This body holds one powered joint of a robot arm and carries the next link at right angles. Heights run along the joint axis from the side port's axis.

- Reducer: Ø110, seat at −26, entry at −67; twelve M4 on Ø102, first at 15°; O-ring Ø92 outside, 1 mm cord.
- Seal, snap ring, wave washer, bearing: Ø47, −36.7 to −22; ring groove Ø48.2, from −31.8 to −30.2.
- Stator: Ø85, −15.5 to 1.5; windings 5.5 longer each end; leads exit portward, 13 off centre.
- Bearing plate: Ø85 pilot, seat at 6; four M3 on Ø92 at 15, 105, 195, 270°.
- Next link: shoulder at 66; socket Ø104 × 11.5; eighteen radial M4, 4.8 from shoulder; 3 mm dowel at radius 47.3, reducer side; 1.5 mm O-ring at floor.
- Cap: about Ø122; seam crosses axis at 44.5, rising 25° portward; 1.1 mm lip, 0.7 play; rim stands 3 above the seam.
- Peak 200 N m; IP54; motor heat must escape; 3,000 yearly.

The motor's heat and the bearing alignment both ask for one piece of metal from stator to skin. I cast it in A356 in a gravity die, with a sand core for the room round the motor. Milling that room from solid is hardly possible past the sleeve.

The outer wall is 5 mm. A 7 mm sleeve takes the stator, and over 7 mm stays open between sleeve and wall, enough for a sound core and for the leads. They leave through a slot in the sleeve's rim. The web between reducer and motor is 3.2 mm: 4 mm from the reducer's seat, less the 0.8 mm step for the O-ring.

Seal and front bearing share one Ø47 bore, cut in the same set-up as the reducer's pocket so that the two run true.

The side port ends in a spigot 11.3 mm long, 0.2 short of the socket's floor, so the shoulder seats first. Its 7.5 mm wall gives the radial M4 screws their thread. Round the cap end the rim is stepped in by 1.8 mm, for the lip and its play.

The model, in build123d:

```python
"""Large housing."""

import math
from types import SimpleNamespace as Sizes
from build123d import *

LEAD, EDGE = 0.5, 0.3  # lead-in chamfers
CLOSE = 0.005
TIGHT = 0.005
FIRM = 0.02  # interference on the radius of the bearing plate's pilot, which its screws draw in
TRACK = 0.04  # by which a seal's track lies under the seat behind it, within the h11 of DIN 3760, so that what goes on that seat passes clear
NOSE_TAPER, NOSE_GAP = math.tan(math.radians(25)), 0.5  # the rotor shaft's lead-in for the nose seal's lip (DIN 3760), and the room before its end
THREAD_PITCH = {3: 0.5, 4: 0.7, 6: 1, 8: 1, 24: 0.5, 32: 0.5}
TAPPED_SHEET = 3
BOARD = 1.6
GLAND_DEPTH = 1.2
GLAND_WIDTH = 1.9
GREASE_RING = Sizes(cord=1, depth=0.8, width=1.5)  # O-rings on both faces of a reducer, and their grooves
TIP = 0.2  # between a spigot's end and its socket's floor
DOWEL_DEPTH = 5
KEY_LENGTH = 6
WIDE = Sizes(name="Wide", r=60, band=9, seat=58, spigot=52, bore=44.5, depth=11.5, thread=4, screws=18, screw=12, screw_z=4.8, dowel=3, dowel_r=47.3)
MID = Sizes(name="Mid", r=39.5, band=9, seat=37.5, spigot=32, bore=24.5, depth=11.5, thread=4, screws=14, screw=12, screw_z=4.8, dowel=3, dowel_r=27.3)
SLIM = Sizes(name="Slim", r=42, band=7.5, seat=40, spigot=36, bore=30.5, depth=9.5, thread=3, screws=10, screw=10, screw_z=4.1, dowel=2, dowel_r=32.3)
for c in (WIDE, MID, SLIM):
    c.length, c.land = c.depth - TIP, c.spigot - CLOSE
    c.gland, c.gland_r = c.depth - GLAND_DEPTH, c.spigot - GLAND_WIDTH  # the step that carries the O-ring
LARGE = Sizes(
    name="Large", port=WIDE, front=-67, gap=2, shoulder=66, top=83, wall=5, seam=(44.5, 25), saddle=(-65, 66, 84), face=(37, 0.12),
    barrel=((-67, 60, 0), (-15, 61.9, 0.005), (35, 61.1, 0.018), (77.5, 54, 0.06)),
    # the inside
    lap=3, wiper_seat=56,
    gear=Sizes(size=25, r=55, face=-60, back=-26, ring=22, spline_r=42.5, pitch_r=32, bolt_r=51, out_r=38.5, thread=4, screws=12, out_screws=16, hub=12, bolt=30, out_bolt=16),
    o_rings=(34.5, 46), nose_seal=Sizes(r=20, width=4, boss=23, lead=3), washer=Sizes(bore=20, free=2.5),
    motor=Sizes(r=42.5, stack=17, coil=5.5, gap_r=31.5, bore=25.5, rim=2.2, overhang=1, nest=4),
    bearing=Sizes(name="6807", bore=17.5, r=23.5, width=7), tube_bearing=Sizes(name="6704", bore=10, r=13.5, width=4),
    shaft=Sizes(bore=11, nose=15, tail=16, clip=1.5, groove=14.3), tube_bore=8.5, seal=5, snap=Sizes(groove=24.1, bore=21.8, width=1.5),
    brake=Sizes(r=38, length=14, bolt_r=34, hub=21, flat=19.5, bore=21.5), encoder=Sizes(output_r=22, rotor_r=28),
    plate_r=50, stud_r=45.5, studs=(30, 25), board_r=50, board_flat=41, well_r=25, well_angle=60)
SMALL = Sizes(
    name="Small", port=SLIM, front=-62, gap=1.5, shoulder=45, top=77, wall=4, seam=(32, 32), saddle=(-46, 47, 84), face=(36, 0),
    barrel=((-62, 42, 0), (-20, 43.2, 0.003), (25, 42.8, 0.008), (73, 40.9, 0.018)),
    # the inside
    lap=3, wiper_seat=39,
    gear=Sizes(size=17, r=40, face=-57, back=-30, ring=19, spline_r=30, pitch_r=21.8, bolt_r=37, out_r=27, thread=3, screws=12, out_screws=16, hub=11, bolt=25, out_bolt=10),
    o_rings=(24, 33), nose_seal=Sizes(r=14, width=4, boss=20, lead=2.5), washer=Sizes(bore=14, free=2),
    motor=Sizes(r=25, stack=14, coil=4, gap_r=17.5, bore=13.5, rim=1.6, overhang=2, nest=0),
    bearing=Sizes(name="6705", bore=12.5, r=16, width=4), tube_bearing=Sizes(name="6702", bore=7.5, r=10.5, width=4),
    shaft=Sizes(bore=8.25, nose=11, tail=12, clip=1.2, groove=10.5), tube_bore=6, seal=4, snap=Sizes(groove=16.5, bore=14.7, width=1.2),
    brake=Sizes(r=26, length=12, bolt_r=22, hub=15.5, flat=14.2, bore=16), encoder=Sizes(output_r=15, rotor_r=19.5),
    plate_r=35, stud_r=31, studs=(25, 20), board_r=35.5, board_flat=27, well_r=31, well_angle=80)
WEB, SLEEVE, PILOT, PLATE, LIP = 4, 7, 2, 7, 1.5  # housing web, stator sleeve, bearing plate, bearing shoulders
WAVE = 1.2
WASHER = Sizes(strip=0.5, waves=3, play=0.2)  # the wave washers, and their play in the bearing's bore
PROUD = 1  # of the rear bearing over its plate; it centres the brake
BRAKE = Sizes(plate=2.5, disc=2, air=0.1, hub=8, sunk=3)  # friction plate, disc, air on each side of it, end of the hub, screw heads
READER = Sizes(seat=5.5, rim=1.5, screw=3, sensor=0.8, gap=0.5, hub=3, hub_length=4.5)  # seat's height, rim, screws from the edge; output ring's hub
COLLAR = 2.5  # the cable tube's, which the anchor's three screws clamp on the output flange
GEAR_ANGLE = 15
PLATE_ANGLES = (15, 105, 195, 270)  # uneven, so that the bearing plate fits one way only
THIN_SAND = 4  # the least gap that a core forms
LEAD_Y, NOTCH = -13, 10  # where the motor's leads leave the sleeve
for j in (LARGE, SMALL):
    j.out = j.front - j.gap - j.port.band  # the face that the next link seats on
    j.floor = j.out + j.port.depth  # of the output flange's socket
    j.collar = j.floor - COLLAR  # the face that the cable anchor lies on
    j.web = j.gear.back + WEB
    j.seat = j.web - j.bearing.width  # of the front bearing
    j.snap_z = j.seat - WAVE - j.snap.width  # the ring that backs the wave washer
    j.boss = j.snap_z - j.seal
    j.seal_floor, j.seal_top = (j.gear.face + side * j.nose_seal.width / 2 for side in (-1, 1))
    j.nose = j.gear.face - j.nose_seal.lead  # of the rotor shaft
    j.nose_floor = j.nose - NOSE_GAP  # of the output flange's recess for it
    j.hub = j.gear.face + 4.5  # front of the wave generator's hub
    j.flange_r, j.flange_step, j.register = j.gear.r - 1, j.front - 0.4, j.gear.face + 2.5
    j.stack = j.web + 1 + j.motor.coil
    j.rear = j.stack + j.motor.stack + j.motor.coil + 1 - j.motor.nest  # front of the bearing plate
    j.magnets = (j.stack - j.motor.overhang, j.stack + j.motor.stack + j.motor.overhang)
    j.leads = min(j.stack + j.motor.stack + 2.5, j.rear - 1.3)  # where they leave the windings
    j.sleeve = j.rear + PILOT
    j.deck = j.sleeve + PLATE  # the brake and the studs stand here
    j.fixed = j.deck + PROUD - j.bearing.width  # the rear bearing, which takes the wave generator's thrust both ways
    j.nut, j.brake_back = j.deck + BRAKE.hub, j.deck + j.brake.length
    j.thread, j.tail = j.nut + 2, j.brake_back + 1.7  # the rotor shaft's threaded end
    j.reader, j.reader_bolt_r = j.brake_back + READER.seat, j.brake.r - READER.screw
    j.rings = j.reader - READER.sensor - READER.gap  # face of the encoder rings
    j.tube_end, j.board = j.rings + READER.hub_length, j.deck + j.studs[0]
    j.fixing = j.board + BOARD + j.studs[1]
    j.plate_bolt_r = j.motor.r + SLEEVE / 2
    j.boss_r, j.lip_r, j.coil_r = j.bearing.r + 3.5, j.bearing.r - LIP, j.motor.r - j.motor.rim + 1
    j.journal, j.track, j.plate_pilot = j.bearing.bore + TIGHT, j.bearing.bore - TRACK, j.motor.r + FIRM
    j.nose_track, j.track_end = j.shaft.nose - TRACK, j.seat - LEAD
    j.nose_r, j.washer_r = j.nose_track - NOSE_TAPER * j.nose_seal.lead, j.bearing.r - WASHER.play
    j.tube_r, j.tube_seat = j.tube_bearing.bore - CLOSE, j.tube_bearing.bore + 0.5
    j.keys = (j.hub + j.gear.hub / 2, j.nut - EDGE - KEY_LENGTH / 2)
    j.board_bore, j.cap_seat = j.tube_bore + 0.5, j.fixing + TAPPED_SHEET
CAP_LIP = Sizes(wall=1.1, side=3.2, play=0.7, gap=0.7, lead=2.5)  # the lip, the side wall that carries it, its play on the rim and over the casting, its lead-in


def polar(r, angle, z=0):
    return Vector(r * math.cos(math.radians(angle)), r * math.sin(math.radians(angle)), z)


def spaced(count, start=0):
    return [start + 360 * k / count for k in range(count)]


def turned(profile):
    """The solid that a closed (radius, z) profile sweeps about z."""
    return Solid.revolve(Face(Wire.make_polygon([(r, 0, z) for r, z in profile])), 360, Axis.Z)


def ring(inner, outer, low, high):
    return turned([(inner, low), (outer, low), (outer, high), (inner, high)])


def around(shape, r, angles):
    return [Pos(polar(r, a)) * shape for a in angles]


def thread_depth(d):
    return 2 * d + 2 * THREAD_PITCH[d]


def tapped(d, z, way, depth=None, run_out=3):
    """A blind thread from the face at z, with its core hole some pitches deeper."""
    depth, core = depth or thread_depth(d), (d - THREAD_PITCH[d]) / 2
    end = depth + run_out * THREAD_PITCH[d]
    return turned([(r, z + way * h) for r, h in ((0, 0), (d / 2, 0), (d / 2, depth), (core, depth), (core, end), (0, end))])


def block(x0, x1, y0, y1, z0, z1):
    return Solid.make_box(x1 - x0, y1 - y0, z1 - z0, Plane((x0, y0, z0)))


def squarish(half, squareness, angle, z):
    """A point of a rounded square; squareness is the share by which its corners stand out of the circle."""
    return polar(half * (1 + squareness * math.sin(math.radians(2 * angle)) ** 2), angle, z)


def closed_curve(points):
    return Wire([Edge.make_spline(points, periodic=True, parameters=list(range(len(points) + 1)))])


def outline(z, half, squareness):
    return closed_curve([squarish(half, squareness, a, z) for a in spaced(24, 165)])


def lofted(rows, ruled=False):
    return Solid.make_loft([outline(*row) for row in rows], ruled)


def row_at(rows, z, wall=0):
    """The row at z on the smooth curve through the given ones."""
    weights = [math.prod((z - b[0]) / (a[0] - b[0]) for b in rows if b is not a) for a in rows]
    half, squareness = (sum(w * row[k] for w, row in zip(weights, rows)) for k in (1, 2))
    return z, half - wall, squareness


def barrel(rows, wall=0, low=None, high=None):
    low, high = rows[0][0] if low is None else low, rows[-1][0] if high is None else high
    return lofted([row_at(rows, low + (high - low) * k / 8, wall) for k in range(9)])


def neck(j, wall=0):
    """The blend from a barrel to its round side port: it starts just under the barrel's skin, along it, and ends along x."""
    (low, high, wrap), radius, end = j.saddle, j.port.r - wall, j.shoulder - wall
    low, high = low + wall, high - wall

    def skin(angle, z):
        return squarish(*row_at(j.barrel, z, wall + 0.08)[1:], angle, z)

    ribs = []
    for turn in spaced(36, 190):
        spot = squarish(1, 0.08, turn, 0)
        angle, z = wrap * spot.Y, (high + low) / 2 + (high - low) / 2 * spot.X
        foot = skin(angle, z)
        normal = (skin(angle + 0.1, z) - foot).cross(skin(angle, z + 0.1) - foot)
        rim = Vector(0, foot.Y, foot.Z).normalized() * radius
        ribs.append((foot, rim + Vector(normal.dot(foot - rim) / normal.X, 0, 0), rim + Vector(end, 0, 0)))
    hoops = [closed_curve([a * (1 - t) ** 2 + b * 2 * t * (1 - t) + c * t * t for a, b, c in ribs]) for t in (k / 6 for k in range(7))]
    root = closed_curve([Vector(1, 0.85 * a.Y, 0.85 * a.Z) for a, _, _ in ribs])
    return Solid(Shell([Face(root), *Shell.make_loft([root, hoops[0]], True).faces(), *Shell.make_loft(hoops).faces(), Face(hoops[-1])]))


def side_port(j):
    return Pos(j.shoulder, 0, 0) * Rot(0, 90, 0)


def seam_plane(seam, lift=0):
    return Plane(Pos(0, 0, seam[0]) * Rot(0, -seam[1], 0)).offset(lift)


def beyond(plane):
    """All that lies above a plane."""
    return plane.location * Pos(-200, -200, 0) * Solid.make_box(400, 400, 200)


def screw_angles(c):
    return spaced(c.screws, 180 / c.screws)


def radial(c, angle, r, deeper=0):
    """Where a coupling screw's axis is at radius r; z points outward."""
    return Rot(0, 0, angle) * Pos(r, 0, c.screw_z + deeper) * Rot(0, 90, 0)


def spigot_profile(c):
    return [(c.gland_r, c.length), (c.gland_r, c.gland), (c.land - EDGE, c.gland), (c.land, c.gland - EDGE), (c.land, 0)]


def spigot(c):
    with BuildPart() as part:
        add(turned([(c.bore, 0), (c.bore, c.length), *spigot_profile(c)]))
        with Locations([radial(c, a, c.spigot) for a in screw_angles(c)]):
            Hole(c.thread / 2, c.spigot - c.bore + 1)
        with Locations((c.dowel_r, 0, c.length)):
            Hole(c.dowel / 2, DOWEL_DEPTH)
            Hole(c.dowel / 2 - 0.1, DOWEL_DEPTH + 0.6)
    return part.part


def tee(j):
    return barrel(j.barrel).fuse(neck(j))


def port_bore(j):
    return side_port(j) * ring(0, j.port.bore, -j.wall - 0.3, j.port.length + 30)


def housing_room(j, stock=0):
    """The cored room round the stator's sleeve."""
    belt, sleeve, top = j.port.r - j.wall / 4, j.motor.r + SLEEVE, j.gear.back + 4 * j.gear.thread
    seat = turned([(0, j.out), (belt, j.out), (belt, top), (sleeve + 2, top), (sleeve, top + 2), (sleeve, j.sleeve + stock), (0, j.sleeve + stock)])
    half = math.sqrt(belt ** 2 - (j.shoulder - j.wall - THIN_SAND) ** 2)  # of the metal that ties the side port to the reducer's pocket
    return barrel(j.barrel, j.wall, high=j.top).fuse(neck(j, j.wall)).cut(seat.fuse(block(0, j.shoulder, -half, half, j.out, top)))


def housing_bores(j):
    """Reducer pocket with the step that holds its O-ring, one bore for the seal and the front bearing with the snap ring's groove, and stator bore."""
    g, b, m, low, high = j.gear, j.bearing, j.motor, j.snap_z - 0.1, j.snap_z + j.snap.width
    step_r, step_z = j.o_rings[1], g.back + GREASE_RING.depth
    return turned([
        (0, j.front), (g.r + EDGE, j.front), (g.r, j.front + EDGE), (g.r, g.back), (step_r, g.back), (step_r, step_z), (j.boss_r, step_z), (j.boss_r, j.boss),
        (b.r + LEAD, j.boss), (b.r, j.boss + LEAD), (b.r, low), (j.snap.groove, low), (j.snap.groove, high), (b.r, high), (b.r, j.web - EDGE), (b.r + EDGE, j.web),
        (j.coil_r, j.web), (j.coil_r, j.stack), (m.r, j.stack), (m.r, j.sleeve - LEAD), (m.r + LEAD, j.sleeve), (0, j.sleeve)])


def rebate(j):
    """The cast step round a housing's rim, over which the cap's lip goes."""
    return beyond(seam_plane(j.seam)).cut(barrel(j.barrel, CAP_LIP.wall + CAP_LIP.play, high=j.top))


j = LARGE

with BuildPart() as part:
    add(tee(j))
    add(beyond(seam_plane(j.seam, j.lap)), mode=Mode.SUBTRACT)
    add(housing_room(j), mode=Mode.SUBTRACT)
    add([housing_bores(j), port_bore(j)], mode=Mode.SUBTRACT)
    add(side_port(j) * spigot(j.port))
    add(around(tapped(j.gear.thread, j.gear.back, 1), j.gear.bolt_r, spaced(j.gear.screws, GEAR_ANGLE)), mode=Mode.SUBTRACT)
    add(around(tapped(3, j.sleeve, -1), j.plate_bolt_r, PLATE_ANGLES), mode=Mode.SUBTRACT)
    with BuildSketch(Plane.YZ):  # way out for the motor's leads
        with Locations((LEAD_Y, j.sleeve)):
            SlotCenterToCenter(2 * PILOT, NOTCH, rotation=90)
    extrude(amount=j.motor.r + SLEEVE, mode=Mode.SUBTRACT)
    add(rebate(j), mode=Mode.SUBTRACT)

result = part.part
```
